A robot's wrist unplugs from its forearm. This short hollow shaft brings one drive into the wrist, round a second shaft. Positions are measured from the wrist's centre toward the forearm.
- A mitre gear with 35 mm bore and 6 mm keyway has its back at 75 mm and must be held there. Nothing may reach closer than 44 mm.
- A 35 mm lip seal runs at 78 to 85 mm and a 35 mm needle bearing at 130 to 142 mm. Both slide on from the forearm's side.
- A sleeve with a 38-tooth spline, module 0.8, engages from 157 to 177 mm; its set screw, at 154.4 mm, needs a place to lock.
- The inner shaft, 17 mm, turns separately in a bearing and a seal at each end, 23 mm outside and 15 long together.
- 38 Nm peak, 1,800 rpm.

Seals, needle bearing and sleeve slide on from one end, so the diameters fall toward it. The spline's tips are 32 mm, and a taper leads from there up to the 35 mm track, so the seal's lip and the needles pass unharmed. A 39 mm collar at 75 to 77 mm backs the mitre gear, which is pressed on and keyed from the other end.

Between track and spline, a 28.2 mm neck gives the cutter its run-out and the sleeve's set screw a place to stand.

The bore is 22 mm, opened to 23 for 16 mm at both ends for the inner shaft's bearings and seals. The wall under the spline is thin, 2.7 mm, yet 38 Nm makes only 15 MPa of shear there. Under part of the keyway 2.5 mm remain.

I turn it from 42CrMo4 tube, then induction harden and grind the track for seal and needles.

CAD program (CadQuery, mm):

```python
"""Bend stub shaft."""

from math import acos, cos, degrees, pi, radians, sin, tan
import cadquery as cq


def polar(radius, angle):
    return (radius * cos(radians(angle)), radius * sin(radians(angle)))


TIGHT = 0.03
SNUG = 0.012
KEY = {6: (18, 3.5)}  # DIN 6885 by width: length, depth in the shaft
D, BORE = 35, 22
MITRE_BACK = 75
SPLINE_MODULE, SPLINE_PLAY, RUN_OUT, WASHER_THICK = 0.8, 0.04, 10, 1
SPLINE_TEETH, SPLINE_LONG, SHOULDER = 38, 20, 147
STUB_FROM = 43 + WASHER_THICK
SPLINE_NECK = SPLINE_MODULE * (SPLINE_TEETH - 2.75)
SPLINE_TIP = SPLINE_MODULE * (SPLINE_TEETH + 2)
TEETH_FROM = SHOULDER + RUN_OUT
END = TEETH_FROM + SPLINE_LONG


def half_gap(module, teeth, backlash, radius):
    """Half the angle between two involute teeth of 20 degrees, at a radius."""
    pitch_r, angle = module * teeth / 2, radians(20)
    pressure = acos(min(pitch_r * cos(angle) / radius, 1))
    return degrees((pi * module / 2 + backlash) / (2 * pitch_r) - tan(angle) + angle + tan(pressure) - pressure)


def tooth_gap(module, teeth, backlash, start, end):
    """The room between two teeth, on the x axis."""
    pitch_r = module * teeth / 2
    root_r, tip_r = pitch_r - 1.25 * module, pitch_r + 1.2 * module
    foot_r = pitch_r * cos(radians(20))
    root, foot, pitch, tip = [polar(r, half_gap(module, teeth, backlash, r)) for r in (root_r, foot_r, pitch_r, tip_r)]
    return (
        cq.Workplane("XY", origin=(0, 0, start))
        .moveTo(*foot)
        .threePointArc(pitch, tip)
        .lineTo(tip[0], -tip[1])
        .threePointArc((pitch[0], -pitch[1]), (foot[0], -foot[1]))
        .lineTo(root[0], -root[1])
        .lineTo(*root)
        .close()
        .extrude(end - start)
    )


NEEDLE_SEAT = 16
KEY_WIDTH, KEY_AT = 6, 62

# Diameters and heights. Each mouth of the bore takes a drawn-cup needle bearing for the next shaft, and a lip seal behind it.
profile = [
    (D + TIGHT - 2, STUB_FROM),
    (D + TIGHT, STUB_FROM + 1),
    (D + TIGHT, MITRE_BACK),
    (39, MITRE_BACK),
    (39, MITRE_BACK + 2),
    (D + SNUG, MITRE_BACK + 2),
    # a lead-in for seals and needles, the hob's run-out, and the spline
    (D + SNUG, SHOULDER - 3),
    (D - 3, SHOULDER),
    (SPLINE_NECK, SHOULDER),
    (SPLINE_NECK, TEETH_FROM),
    (SPLINE_TIP, TEETH_FROM),
    (SPLINE_TIP, END - 1.5),
    (SPLINE_TIP - 3, END),
    (BORE + 1.6, END),
    (BORE + 1, END - 0.3),
    (BORE + 1, END - NEEDLE_SEAT),
    (BORE, END - NEEDLE_SEAT),
    (BORE, STUB_FROM + NEEDLE_SEAT),
    (BORE + 1, STUB_FROM + NEEDLE_SEAT),
    (BORE + 1, STUB_FROM + 0.3),
    (BORE + 1.6, STUB_FROM),
]
shaft = (
    cq.Workplane("XZ")
    .polyline([(d / 2, z) for d, z in profile])
    .close()
    .revolve(360, (0, 0, 0), (0, 1, 0))
)

key_long, key_deep = KEY[KEY_WIDTH]
key_seat = cq.Plane(origin=(D / 2 - key_deep, 0, KEY_AT), xDir=(0, 0, 1), normal=(1, 0, 0))
shaft = shaft.cut(cq.Workplane(key_seat).slot2D(key_long, KEY_WIDTH).extrude(KEY_WIDTH))

# a tooth stands on the x axis
gap = tooth_gap(SPLINE_MODULE, SPLINE_TEETH, SPLINE_PLAY, TEETH_FROM, END).val()
gaps = (
    cq.Workplane("XY")
    .polarArray(0, 180 / SPLINE_TEETH, 360, SPLINE_TEETH)
    .eachpoint(lambda loc: gap.moved(loc))
)

result = shaft.cut(gaps)
```
